Seven cables, 7 to 18 mm thick, rise through the hollow turning axis of a robot arm. Above it they must be held, so that they twist inside the pipe below and not at the motors' plugs.

Measured from the pipe's axis and the flat cast face round it:

- The pipe's end bush is 99 mm across and stands 9 mm above the face.
- The cables are gripped by a bought split grommet. It snaps into an 80 mm hole in 2.5 mm sheet, on the pipe's axis, and hangs 8 mm below the sheet.
- Two M6 threads lie in the face at y = ±72.
- The cables twist by up to 185° either way.
- The part goes in by hand through a side window of 288 × 364 mm.
- Indoor factory air; 3,000 a year.

The grommet sets the sheet at 2.5 mm, and a folded saddle holds it over the pipe with two screws. S235 is laser-cut, folded four times, tumbled so that its edges don't cut cables or hands, and powder-coated.

The top's underside stands 30 mm above the face. The grommet's lower side is then at 22 and the bush ends at 9, which leaves 13 mm for the cables to spread from the pipe into their separate holes.

Between its legs the saddle is 112 mm wide, so it passes the 99 mm bush with 6.5 mm a side. The feet run out to 82 mm and take the M6 screws at 72.

At 100 mm long, the top keeps 10 mm of sheet beside the hole, and the open ends let a fitter see and guide the cables. Folded, it measures 164 × 100 mm and passes the window easily.

CAD program (FreeCAD, mm):

```python
"""Cable bridge."""

import FreeCAD as App
import Part
from FreeCAD import Vector

CLEAR = {3: 3.4, 4: 4.5, 5: 5.5, 6: 6.6, 8: 9, 10: 11, 12: 13.5, 16: 17.5, 20: 22}


def edges_at(shape, corners):
    """The edges along x whose y (on either side) and z are among `corners`."""
    return [
        e for e in shape.Edges
        if e.BoundBox.YLength < 0.01 and e.BoundBox.ZLength < 0.01
        and any(abs(abs(e.CenterOfMass.y) - y) < 0.01 and abs(e.CenterOfMass.z - z) < 0.01 for y, z in corners)
    ]


BRIDGE_TAPS = [(0, -72), (0, 72)]
SHEET = 2.5


def hat(width, height, span, length):
    """A saddle, `width` and `height` inside, whose feet span `span` along y; its open ends lie along x."""
    inner, outer, foot = width / 2, width / 2 + SHEET, span / 2
    top = height + SHEET
    half = [(inner, height), (inner, 0), (foot, 0), (foot, SHEET), (outer, SHEET), (outer, top)]
    outline = half + [(-y, z) for y, z in reversed(half)]
    points = [Vector(-length / 2, y, z) for y, z in outline]
    section = Part.Face(Part.makePolygon(points + points[:1]))
    body = section.extrude(Vector(length, 0, 0))

    # Bends: inside radius SHEET, outside radius one thickness more
    body = body.makeFillet(SHEET, edges_at(body, [(inner, height), (outer, SHEET)]))
    return body.makeFillet(2 * SHEET, edges_at(body, [(outer, top), (inner, 0)]))


BRIDGE_H, GROMMET_D = 30, 80

bridge = hat(112, BRIDGE_H, 164, 100)
holes = [Part.makeCylinder(GROMMET_D / 2, BRIDGE_H + 10, Vector(0, 0, -1))]
for x, y in BRIDGE_TAPS:
    holes.append(Part.makeCylinder(CLEAR[6] / 2, BRIDGE_H + 10, Vector(x, y, -1)))
bridge = bridge.cut(holes)

result = bridge
Part.show(result)
```
